- Carries an idle roller that turns a sealing strip at the end of a linear axis. Datum: the roller's centre.
- Roller: plain acetal bore of 8 mm, hub 20 long, up to 86 rpm.
- Seat: a slot in the end block, 8 wide and 41 long, centred on the roller. It is open toward the frame, and its floor lies 2.5 mm beyond the roller's axis. The roller's pocket, 20.6 wide, interrupts the floor in the middle.
- One M3 screw comes through the floor 14 mm to one side of the centre and reaches 6 mm past it.
- Load: allow 100 N of strip pull at the centre, away from the floor.
- The axle must not turn.
- Some dust, a little grease.
- 6,000 a year.

A round pin with two flats does the job: turned from free-cutting 11SMnPb30, then milled and cross-threaded. At 7.9 mm it has 0.1 mm of play in the roller and in the slot.

The flats lie 2.5 mm off centre, on the last 7.5 mm of each end. They seat on the slot's floor and stop rotation, while the 20 mm under the hub stays fully round. The length of 35 mm puts material past the screw.

The pull tries to lift the axle off its floor, and a single screw holds it. Tilting about the flat's edge, 17.5 mm out, the screw needs 100 × 17.5 / 3.5 = 500 N, which an M3's preload covers. Bending at the cross hole is 1,400 N·mm, about 80 MPa, low for this steel. The thread runs right through and gives the screw its full 6 mm. Blackening keeps off light rust.

CAD program (CadQuery, mm):

```python
"""Roller axle. Z is its axis; the two flats look toward +Y and seat on the floor of the end block's slot."""

import cadquery as cq

RAIL_X = 44  # the roller's centre; like AXLE_SCREW_X, it counts from the middle of the linear axis
ROLLER_HUB_L = 20
AXLE_D, AXLE_PLAY, AXLE_L, AXLE_FLAT = 8, 0.1, 35, 2.5
AXLE_SCREW_X = 58
EDGE = 0.4
SIDES = (-1, 1)


def from_above(y):
    """A plane at height y that looks up; its own y runs against Z."""
    return cq.Plane(origin=(0, y, 0), xDir=(1, 0, 0), normal=(0, 1, 0))


flats = (
    cq.Workplane(from_above(AXLE_FLAT))
    .pushPoints([(0, s * (ROLLER_HUB_L / 2 + AXLE_L) / 2) for s in SIDES])
    .rect(AXLE_D, AXLE_L - ROLLER_HUB_L / 2)
    .extrude(AXLE_D)
)
screw_hole = (
    cq.Workplane(from_above(AXLE_FLAT))
    .center(0, RAIL_X - AXLE_SCREW_X)
    .circle(3 / 2)
    .extrude(-AXLE_D)
)

axle = (
    cq.Workplane("XY")
    .circle((AXLE_D - AXLE_PLAY) / 2)
    .extrude(AXLE_L / 2, both=True)
    .faces("<Z or >Z")
    .edges()
    .chamfer(EDGE)
    .cut(flats)
    .cut(screw_hole)
)

result = axle
```
